A 25.4 mm seat post must slide by hand and be gripped in this tube, with 60 mm left inside at full height and 58 mm of travel below that, while a rider puts 100 N m on it fore and aft. Measured up from the underside of the frame's bridge, the tube passes a 12 mm floor with a 31.2 mm hole, stands in front of a wall 16.5 mm behind its axis that ends at 80 mm, passes a lid with a 31.6 mm hole at 81 to 84 mm, and ends in a clamping collar of 31.1 mm bore whose lip rests on the end at 123.5 mm. The tyre runs 8 mm under the floor, rain runs down the post, and the yearly need is 1,000.

The tube needs two shapes: round for the floor, lid and collar, and flat-sided where it can be welded to the wall behind. I start from an extruded 32 mm square in 6061 and turn both ends to 31 mm. The foot's shoulder then stands on the floor. The square's back lies 0.5 mm from the wall, with nearly sharp 1 mm rear corners for the weld.

The bore is 25.5 mm, cut after the frame's heat treatment so that welding can't spoil the fit. Below the slit, the 2.75 mm wall has a section modulus of 1,586 mm³, so it would see 63 MPa if it took the whole 100 N m.

The lowest 5 mm keeps a 22 mm bore. That stops the post short of the tyre and lets rain out. At the top a 2 mm slit, 32 mm long, lets the collar squeeze the tube. It ends in a 4 mm hole, which eases the stress at its root.

The part in OpenSCAD (millimetres):

```openscad
// Seat tube.

$fn = 96;

LEAD_IN = 0.5;
LEG_TOP_Z = 542;
CROWN_FOOT_Z = 462;
CROWN_FLOOR = 12;
SEAT_TUBE_D = 31;
SEAT_TUBE_BORE = 25.5;
SEAT_TUBE_TOP_Z = 585.5;
SEAT_FOOT_BORE = 22;
POST_STOP_H = 5;
// from the floor of the crown, which is the frame's bridge, to 2 below the crown's top, the tube is square, for the weld to the wall behind
SEAT_SQUARE = 32;
SEAT_FRONT_R = 8;
SEAT_REAR_R = 1;
SEAT_SQUARE_TOP_Z = LEG_TOP_Z - 2;
SLIT_W = 2;
SLIT_L = 32;
SLIT_HOLE_D = 4;

SEAT_TUBE_L = SEAT_TUBE_TOP_Z - CROWN_FOOT_Z;

// the extrusion
module seat_tube_section() {
    difference() {
        hull()
            for (side = [-1, 1]) {
                translate([SEAT_SQUARE / 2 - SEAT_FRONT_R, side * (SEAT_SQUARE / 2 - SEAT_FRONT_R)])
                    circle(r = SEAT_FRONT_R);
                translate([-SEAT_SQUARE / 2 + SEAT_REAR_R, side * (SEAT_SQUARE / 2 - SEAT_REAR_R)])
                    circle(r = SEAT_REAR_R);
            }
        circle(d = SEAT_FOOT_BORE);
    }
}

// What is turned, each from its end inward: the foot up to the shoulder that stands on the crown's floor, and the top down to where it runs out into the square.
outer = SEAT_TUBE_D / 2;
past_corners = 0.75 * SEAT_SQUARE;
square_top = SEAT_SQUARE_TOP_Z - CROWN_FOOT_Z;
bore = SEAT_TUBE_BORE / 2;

module turned() {
    rotate_extrude()
        polygon([
            [bore, POST_STOP_H],
            [0, POST_STOP_H],
            [0, 0],
            // foot
            [outer - LEAD_IN, 0],
            [outer, LEAD_IN],
            [outer, CROWN_FLOOR],
            [past_corners, CROWN_FLOOR],
            // top
            [past_corners, square_top + outer - past_corners],
            [outer, square_top],
            [outer, SEAT_TUBE_L - LEAD_IN],
            [outer - LEAD_IN, SEAT_TUBE_L],
            [bore + LEAD_IN, SEAT_TUBE_L],
            [bore, SEAT_TUBE_L - LEAD_IN]
        ]);
}

// the slit faces aft
module slit() {
    rotate([90, 0, 90])
        translate([0, 0, -SEAT_TUBE_D])
            linear_extrude(SEAT_TUBE_D) {
                translate([0, SEAT_TUBE_L])
                    square([SLIT_W, 2 * SLIT_L], center = true);
                translate([0, SEAT_TUBE_L - SLIT_L])
                    circle(d = SLIT_HOLE_D);
            }
}

difference() {
    intersection() {
        linear_extrude(SEAT_TUBE_L)
            seat_tube_section();
        turned();
    }
    slit();
}
```
